Background: under a robot's floor, two 20 mm square tubes with corners rounded to 2 mm run fore and aft and tie its axles together. Short pieces must stand between tubes and floor, to set the floor's height and pass the wheels' push to the body.

Requirements:
- The distance from the tube's top face to the floor's underside is 38.5 mm.
- One M5 bolt runs down through floor, this part and tube into the axle, and clamps them all.
- The floor is aluminium sheet, 1.5 mm thick.
- Each piece passes up to 45 N sideways, in any direction, and up to 100 N of weight.
- It shouldn't be wider than the tube.
- All the pieces must be equally long, or the floor is twisted.
- Four a year.

This is a spacer that must also resist rocking, so it needs broad ends more than strength. A round spacer of 10 mm would stand on half the width. I saw a 38.5 mm length of 20 x 20 mm slotted profile in 6063-T6, which covers the tube's whole flat, 16 mm wide.

Sideways, 45 N over 38.5 mm makes 1.7 N·m. Even if one end took it all, 220 N of clamping at 8 mm from the flat's edge would hold it, and an M5 bolt gives far more.

The profile's core hole is drilled out to 5.5 mm, so the bolt passes freely and clamps instead of threading in. About 1.1 mm of core wall remains round it. The four are sawn against one stop, so their lengths agree.

The model, in CadQuery:

```python
"""Axle post."""

import cadquery as cq

CLEAR = {3: 3.4, 4: 4.5, 5: 5.5, 6: 6.6, 8: 9}  # clearance holes
BAR = 20
OPENING, LIP, ROOM, WEB, CORE, CORNER = 6.2, 1.5, 12, 1, 7.8, 1
BOX_Z = 170
FLOOR_T = 1.5
FLOOR_Z = BOX_Z - FLOOR_T
AXLE_H = 12
AXLE_Z = 98
AXLE_STAY_Z = AXLE_Z + AXLE_H
AXLE_POST_L = FLOOR_Z - AXLE_STAY_Z - BAR  # four posts pass traction and knocks from the stays to the floor


def slotted_profile(length):
    """Slotted profile: one square cell."""
    half, core = BAR / 2, CORE / 2
    flank = [
        (OPENING / 2, half),
        (OPENING / 2, half - LIP),
        (ROOM / 2, half - LIP),
        (ROOM / 2, ROOM / 2 + WEB),
        (core - WEB, core),
    ]
    slot = cq.Workplane("XY").polyline([(-u, v) for u, v in flank] + flank[::-1]).close().extrude(length)
    bar = cq.Workplane("XY").rect(BAR, BAR).extrude(length).edges("|Z").fillet(CORNER)
    for turn in (0, 90, 180, 270):
        bar = bar.cut(slot.rotate((0, 0, 0), (0, 0, 1), turn))
    return bar


result = (
    slotted_profile(AXLE_POST_L)
    .copyWorkplane(cq.Workplane("XY", origin=(0, 0, AXLE_POST_L)))
    .hole(CLEAR[5])
)
```
